- A mounting point on a drone's round landing leg. Eight per drone hold the battery trays, two hold plug holders: 1,200 a year.
- Leg: carbon tube, 25 mm outside, 1 mm wall. At each place it has a 3.1 mm hole on its outward side.
- What it carries lies flat against it, 17 mm outward from the leg's axis, and has two 3.4 mm holes, 29 mm apart across the leg.
- The position along the leg and the direction it faces must be right without measuring.
- Worst load, from a 10 g landing with a 2.2 kg pack: 50 N along the leg, with 25 N pulling outward on the upper collars and 65 N pushing inward on the lower ones.
- It goes on over the tube's end and must come off again.
- Spray and rain.

With 1,200 a year of one shape, I want a piece that is nearly all cut from one side. Outline, bore and slit are a flat profile, milled in 6061-T6 and faced to 10 mm. The piece is then anodised, since bare aluminium corrodes where it sits wet against carbon.

The ring is 31 mm across with a 25.1 mm bore, chamfered at both ends to slide over the tube. A 2.5 mm slit between two ears and an M4 pinch screw close it. Friction alone would leave place and direction to the fitter, so a 3 mm dowel is pressed through the foot into the tube's hole. It fixes both, and carries the 50 N even if the clamp loosens. The dowel is 8 mm long and ends flush with the foot. To take the collar off, drive it on into the tube with a 2.5 mm punch, and shake it out at the tube's end.

The foot is 38 mm wide with its face 17 mm from the axis. Two M3 threads, 8.5 mm long and 29 mm apart, run down beside the bore, where there is metal enough for them.

The part in build123d (millimetres):

```python
"""Leg collar."""

import math
from build123d import *

PITCH = {2.5: 0.45, 3: 0.5, 4: 0.7, 6: 1, 8: 1.25}
CLEAR = {2.5: 2.9, 3: 3.4, 4: 4.5}
LEAD_IN = 0.5
PRESS = 0.02                        # off a hole that a dowel is pressed into
KEY_D = 3
FITTING_D, FITTING_BORE = 31, 25.1
EAR_W, EAR_OUT, PINCH_Y, SLIT, BLEND = 16, 23, 18, 2.5, 3.2
COLLAR_T, COLLAR_FOOT, COLLAR_W, COLLAR_SCREW_X, COLLAR_HEEL, COLLAR_THREAD = 10, 17, 38, 14.5, 5, 8.5
DOWN = Rot(180, 0, 0)
ASTERN = Rot(0, 90, 0)
STARBOARD = Rot(-90, 0, 0)
HANGING = (Align.CENTER, Align.CENTER, Align.MAX)


def on_circle(sketch, d):
    """The sketch's corners where something meets the circle of this diameter, but for its seam."""
    return [v for v in sketch.vertices() if abs(math.hypot(v.X, v.Y) - d / 2) < 0.01 and abs(v.Y) > 0.01]


def bore(d, depth):
    """A hole from each current location down its z."""
    Cylinder(d / 2, depth, align=HANGING, mode=Mode.SUBTRACT)


def tap_drill(d):
    return round(d - PITCH[d] + 0.001, 2)


def drilled_depth(d, thread):
    return thread + 2.5 * PITCH[d]


def tapped(d, thread):
    """A blind tapped hole from each current location down its z."""
    bore(d, thread)
    bore(tap_drill(d), drilled_depth(d, thread))


def lead_in(d):
    """A chamfer at the mouth of a bore that runs from each current location down its z."""
    Cone(d / 2, d / 2 + LEAD_IN, LEAD_IN, align=HANGING, mode=Mode.SUBTRACT)


def clamp_outline(foot=False):
    """A ring round the leg with ears for a pinch screw; the collar has a foot opposite."""
    with BuildSketch() as outline:
        Circle(FITTING_D / 2)
        Rectangle(EAR_W, EAR_OUT, align=(Align.CENTER, Align.MAX))
        if foot:
            with Locations((0, COLLAR_FOOT)):
                Rectangle(COLLAR_W, COLLAR_FOOT - COLLAR_HEEL, align=(Align.CENTER, Align.MAX))
        fillet(on_circle(outline, FITTING_D), BLEND)
        fillet(outline.vertices().group_by(Axis.Y)[0], 1)
    return outline.sketch


def pinch_hole(z):
    """Clear in the near ear, tapped in the far one."""
    with Locations(Pos(EAR_W / 2, -PINCH_Y, z) * ASTERN):
        bore(4, EAR_W)
        bore(CLEAR[4], EAR_W / 2)


with BuildPart() as collar:
    extrude(clamp_outline(True), COLLAR_T / 2, both=True)
    with Locations(Pos(0, 0, COLLAR_T / 2), Pos(0, 0, -COLLAR_T / 2) * DOWN):
        bore(FITTING_BORE, COLLAR_T)
        lead_in(FITTING_BORE)
    with Locations(Pos(0, COLLAR_FOOT, 0) * STARBOARD):
        bore(KEY_D - PRESS, COLLAR_FOOT)
    Box(SLIT, EAR_OUT, COLLAR_T, align=(Align.CENTER, Align.MAX, Align.CENTER), mode=Mode.SUBTRACT)
    pinch_hole(0)
    with Locations(*[Pos(x, COLLAR_FOOT, 0) * STARBOARD for x in (-COLLAR_SCREW_X, COLLAR_SCREW_X)]):
        tapped(3, COLLAR_THREAD)

result = collar.part
```
